- Output shaft of a solenoid actuator: it carries the plunger and pushes a fuel linkage.
- Datum: the output end, with the shaft at rest. It moves 22 mm outward, from 10 to 90 % of that in under 35 ms.
- Linkage: M6 rod end with a 3 mm jam nut. It needs at least 12 mm of thread, all within the first 17 mm.
- A rubber wiper at 26 to 29 mm.
- Two ball bushings for an 8 mm shaft, at 37.5 to 54.5 and 107.5 to 124.5 mm.
- Plunger: held by a DIN 6799 size 6 clip, 0.7 mm thick, whose front face lies at 83.55 mm.
- Spring plate: pushes rearward on a second such clip, whose rear face lies at 153.4 mm.
- Inside end of the cover: 158.2 mm.
- Loads: 58 N along the axis. Between the bushings the plunger pulls sideways with up to 1,800 N per millimetre off centre.
- Dust and oil mist at the wiper.
- 3,000 a year.

Balls run straight on this shaft, so it has to be hard. Case-hardened stock shafting comes hard and straight, and it is sawn to 155.9 mm, 2.5 mm past the rear clip.

With the bushings' centres 70 mm apart, 48EI/L³ gives 5,900 N/mm for 8 mm of steel, three times the plunger's side pull.

The journal is ground to 7.96 mm. Hard chrome, 0.015 mm thick, guards it at the wiper and brings it to 7.99 mm, so 0.01 mm of play remains in the bushings.

The output end is turned down to 6 mm over 17 mm for the M6 thread. That cut goes below the hard case into the tough core, which takes a thread and doesn't chip. Two grooves, 6 mm across and 0.75 mm wide, take the clips. They start at 83.55 and 152.65 mm, so each clip bears on the groove wall that its load pushes it against. Chamfers of 0.5 mm lead the journal into the bushings.

CAD program (FreeCAD, mm):

```python
"""Shaft. The journal is as ground, without its chrome. z = 0 is the threaded end."""

import FreeCAD as App
import Part
from FreeCAD import Vector

STROKE = 22
LEAD_IN = 0.5  # chamfer at seats, spigots and shaft ends
FLANGE_T = 6
RECESS_L = 1
SHAFT_D = 8  # between g6 and f6 over its hard chrome, and three times as stiff between its bushings as the armature's side pull
SHAFT_PLAY, CHROME = 0.01, 0.015  # the journal is ground to h6, under size by this play in the bushings and by the chrome on each side
CLIP_T = 0.7
CLIP_GROOVE_D = 6
CLIP_GROOVE_W = 0.75
ARMATURE_L = 57
WASHER_T = 2
PAD_T = 2.5
POLE_COLLAR_L = 2
MOUTH_CLEAR = 1
OVERLAP = 2  # of mouth and pole, at rest
FLOOR_T = 2.5
BUMPER_T = 2
SPRING_FITTED = 35.5
PLATE_T = 1.5
PLATE_HUB_L = 1.5
PLATE_RECESS = 0.8
SHAFT_OUT, TAIL_L = 25, 2.5
THREAD_D = 6
THREAD_LEAD_IN = 0.75
STUD_L = 17  # turned down into the shafting's tough core
COIL_AT = FLANGE_T - RECESS_L
CONE_AT = COIL_AT + POLE_COLLAR_L
ARMATURE_AT = CONE_AT + MOUTH_CLEAR + STROKE
POLE_L = ARMATURE_AT + OVERLAP
WASHER_AT = POLE_L + STROKE + PAD_T
MID_CLIP_AT = WASHER_AT + WASHER_T + CLIP_GROOVE_W - CLIP_T
BUMPER_AT = ARMATURE_AT + ARMATURE_L
SPRING_AT = BUMPER_AT + BUMPER_T + FLOOR_T
PLATE_AT = SPRING_AT + SPRING_FITTED - PLATE_HUB_L
TAIL_CLIP_AT = PLATE_AT + PLATE_HUB_L + PLATE_T - PLATE_RECESS
SHAFT_L = SHAFT_OUT + TAIL_CLIP_AT + CLIP_T + TAIL_L
JOURNAL_D = SHAFT_D - SHAFT_PLAY - 2 * CHROME
GROOVES_Z = (SHAFT_OUT + MID_CLIP_AT, SHAFT_OUT + TAIL_CLIP_AT + CLIP_T - CLIP_GROOVE_W)


def half_section(*points):
    """Half of a turned piece's section, from (diameter, z) corners."""
    corners = [Vector(d / 2, 0, z) for d, z in points]
    return Part.Face(Part.makePolygon(corners + corners[:1]))


body = half_section(
    (0, 0),
    (THREAD_D - 2 * THREAD_LEAD_IN, 0),
    (THREAD_D, THREAD_LEAD_IN),
    (THREAD_D, STUD_L),
    (JOURNAL_D - 2 * LEAD_IN, STUD_L),
    (JOURNAL_D, STUD_L + LEAD_IN),
    (JOURNAL_D, SHAFT_L - LEAD_IN),
    (JOURNAL_D - 2 * LEAD_IN, SHAFT_L),
    (0, SHAFT_L),
)
shaft = body.revolve(Vector(0, 0, 0), Vector(0, 0, 1), 360)
for z in GROOVES_Z:
    groove = Part.makeCylinder(SHAFT_D, CLIP_GROOVE_W, Vector(0, 0, z))
    groove = groove.cut(Part.makeCylinder(CLIP_GROOVE_D / 2, CLIP_GROOVE_W, Vector(0, 0, z)))
    shaft = shaft.cut(groove)

result = shaft
Part.show(result)
```
